When the door of this vacuum oven is latched, a cam pulls on a keeper in the cabinet's front frame. The frame is 1.2 mm sheet and can't take that alone. Close by, a stay ties the chamber to the same frame. Design the plate behind the frame that serves both.

Datum: the keeper's axis on the frame's front face; y runs back.

- Keeper: M8, screwed in or out to set the latch. The cam bears 44 mm in front of the frame, with 175 N forward and 97 N sideways.
- Stay: an M5 rod, 11 mm left and 16 mm below. It pulls back with 165 N, half the door springs' thrust. It must be free to shift 2 mm any way before its nuts are tightened; the rear one is 5 mm high.
- Frame: a flat upright strip, from 34 mm left to 40 mm right.
- Lagging: starts at y 15.

Dry, warm surroundings. 2,000 a year.

The latch pulls forward with 175 N and the stay back with 165 N, only 19 mm apart. If one stiff plate takes both, the forces nearly cancel in it and little reaches the thin frame.

It is S235, 8 mm thick, laser-cut, drilled and tapped, then stitch-welded to the frame and powder-coated with it. The M8 thread gets over six turns; the frame alone would give less than one. Between the holes the plate bends under 165 x 19.4 = 3.2 N m. At the stay's hole that is about 11 MPa. With the 5 mm nut behind it, the plate ends just short of the lagging.

The sideways force tilts the keeper with 97 x 44 = 4.3 N m and tries to twist the frame's strip. So the plate is tall, 140 by 36, and spreads that moment along the strip. It is centred between keeper and stay.

The stay's hole is 9 mm, which gives the M5 rod its 2 mm all round.

CAD program (build123d, mm):

```python
"""Keeper nut plate. Hands the latch's pull on to the left stay, and spreads the keeper's tilting moment along the frame's edge.

Origin: the keeper's axis, on the frame's rear face. Here z runs back, x to the right and y down.
"""

from build123d import *

FLOAT_HOLE = 9
AXIS_Z = 427
STAY_X = 214
STAY_OFFSET = -40
STAY_HOLES = RIGHT_STAY, LEFT_STAY = (STAY_X, AXIS_Z - STAY_OFFSET), (-STAY_X, AXIS_Z + STAY_OFFSET)
HANDLE_X = -203
HANDLE_Z = 443
KEEPER_DROP = 40
KEEPER_Z = HANDLE_Z - KEEPER_DROP
KEEPER_PLATE = 8
KEEPER_PLATE_W, KEEPER_PLATE_H = 36, 140  # the keeper's nut plate
KEEPER_STAY = (LEFT_STAY[0] - HANDLE_X, KEEPER_Z - LEFT_STAY[1])
CUT = Mode.SUBTRACT

with BuildPart() as part:
    with BuildSketch():
        with Locations(Vector(KEEPER_STAY) / 2):
            RectangleRounded(KEEPER_PLATE_W, KEEPER_PLATE_H, 3)
        Circle(8 / 2, mode=CUT)
        with Locations(KEEPER_STAY):
            Circle(FLOAT_HOLE / 2, mode=CUT)
    extrude(amount=KEEPER_PLATE)

result = part.part
```
